The foot of a walking robot's leg is a rubber dome, 15 mm across, with a flat top and an M2.5 thread in its middle. This part holds it to the shin and closes the shin's tip.

The shin ends in two sheet cheeks, each leaning inward by 7.5°. Distances run down from the shin's crook. The cheeks stop at 77 mm, where their inner faces are 30.7 mm apart and they are 19 mm deep from front to back. Each has two 2.4 mm holes for M2 screws at 72.5 mm, 5 and 14 mm behind its front edge. The dome's flat top belongs at 85 mm, central between the cheeks and in their depth.

A stalled leg presses the foot up with 25 N. The back of the shin is open for a screwdriver. 3,600 pieces a year, six to a robot.

The dome sits 8 mm below the cheeks and is half as wide as the gap between them. A strip bent into a shallow cup spans that: a flat sole, a 55° slope on each side, and tabs that lie inside the cheeks. It is 1.5 mm 5052-H32, 19 mm wide to match the cheeks.

The sole's flat is 16.4 mm across, so the 15 mm dome bears on its whole top. One screw holds it through a 2.9 mm hole, put in from inside before the stirrup joins the shin.

Taken as a straight beam 30.7 mm long, the strip sees 25 × 30.7 / 4 = 192 N·mm. Beside the screw hole that is 32 MPa, well below yield.

The tabs are 9.5 mm long beyond the bend, with about 3 mm of sheet between hole and bend, so the laser can cut the holes. Of the four bends the outer ones come first, while the middle is still flat.

The model, in OpenSCAD:

```openscad
// Stirrup. Closes the shin's tip and carries the foot. x runs down from the shin's crook, y across from midway
// between the cheeks, and z forward from their front edges.

$fn = 96;

SHEET = 1.5;
CORNER_R = 1;
BEND_R = SHEET;  // every bend has one thickness of inside radius
BEND_OUT = BEND_R + SHEET;
M2_HOLE = 2.4;
M25_HOLE = 2.9;
FORK_PLAY = 0.2;  // of the shin's cheeks over the servo at the knee
HORN_FACE = 26.5;
IDLER_FACE = 24.3;
FORK = HORN_FACE + IDLER_FACE + FORK_PLAY;
TAPER = 7.5;
SHIN_END_W = 19;
SOLE = 85;
STIRRUP_RISE = 8;
STIRRUP_SLOPE = 55;
STIRRUP_TAB = 9.5;
STIRRUP_SCREWS = [[72.5, 5], [72.5, 14]];

BEND_STEPS = 24;
eps = 0.01;

TAPER_START = BEND_R * tan(TAPER / 2);

// Half the room between the cheeks.
function shin_inside(x) = FORK / 2 - (x - TAPER_START) * tan(TAPER);

second = 90 - TAPER - STIRRUP_SLOPE;
back = BEND_OUT * tan(STIRRUP_SLOPE / 2);
second_back = BEND_OUT * tan(second / 2);
half = shin_inside(SOLE - STIRRUP_RISE) - STIRRUP_RISE / tan(STIRRUP_SLOPE) - back;
slope_l = STIRRUP_RISE / sin(STIRRUP_SLOPE) - back - second_back;

// The centres of the two bends on the +y side, and the tab's angle beyond them.
sole_bend = [SOLE - BEND_OUT, half];
tab_bend = sole_bend + slope_l * [-sin(STIRRUP_SLOPE), cos(STIRRUP_SLOPE)];
tab_angle = STIRRUP_SLOPE + second;

function bend(centre, r, from, to) = [
    for (i = [0 : BEND_STEPS])
        let (a = from + (to - from) * i / BEND_STEPS)
        centre + r * [cos(a), sin(a)]
];

// One face of the sheet, from the sole to the tip of the tab.
function sheet_face(r) = concat(
    bend(sole_bend, r, 0, STIRRUP_SLOPE),
    bend(tab_bend, r, STIRRUP_SLOPE, tab_angle),
    [tab_bend + r * [cos(tab_angle), sin(tab_angle)]
        + STIRRUP_TAB * [-sin(tab_angle), cos(tab_angle)]]
);

function reversed(points) = [for (i = [len(points) - 1 : -1 : 0]) points[i]];

module profile() {
    side = concat(sheet_face(BEND_OUT), reversed(sheet_face(BEND_R)));
    polygon(concat(side, [for (p = reversed(side)) [p.x, -p.y]]));
}

// A place on the inner face of the tapering cheek at +y, z outward.
module on_cheek(along, depth) {
    translate([TAPER_START, FORK / 2, -depth])
        rotate(-TAPER)
            translate([along, 0, 0])
                rotate([-90, 0, 0])
                    children();
}

// What rounding takes off the two corners at the tip of the +y tab.
module tab_corners() {
    translate([tab_bend.x, tab_bend.y, 0])
        rotate(tab_angle)
            translate([BEND_R - eps, 0, 0])
                rotate([90, 0, 90])
                    linear_extrude(SHEET + 2 * eps)
                        difference() {
                            translate([STIRRUP_TAB - CORNER_R, -SHIN_END_W - eps])
                                square([CORNER_R + eps, SHIN_END_W + 2 * eps]);
                            hull()
                                for (y = [-CORNER_R, CORNER_R - SHIN_END_W])
                                    translate([STIRRUP_TAB - CORNER_R, y])
                                        circle(CORNER_R);
                        }
}

module stirrup() {
    difference() {
        translate([0, 0, -SHIN_END_W])
            linear_extrude(SHIN_END_W)
                profile();

        translate([SOLE - SHEET - eps, 0, -SHIN_END_W / 2])
            rotate([0, 90, 0])
                cylinder(h = SHEET + 2 * eps, d = M25_HOLE);

        for (side = [0, 1])
            mirror([0, side, 0]) {
                tab_corners();
                for (at = STIRRUP_SCREWS)
                    on_cheek(at[0], at[1])
                        translate([0, 0, -SHEET - eps])
                            cylinder(h = SHEET + 2 * eps, d = M2_HOLE);
            }
    }
}

stirrup();
```
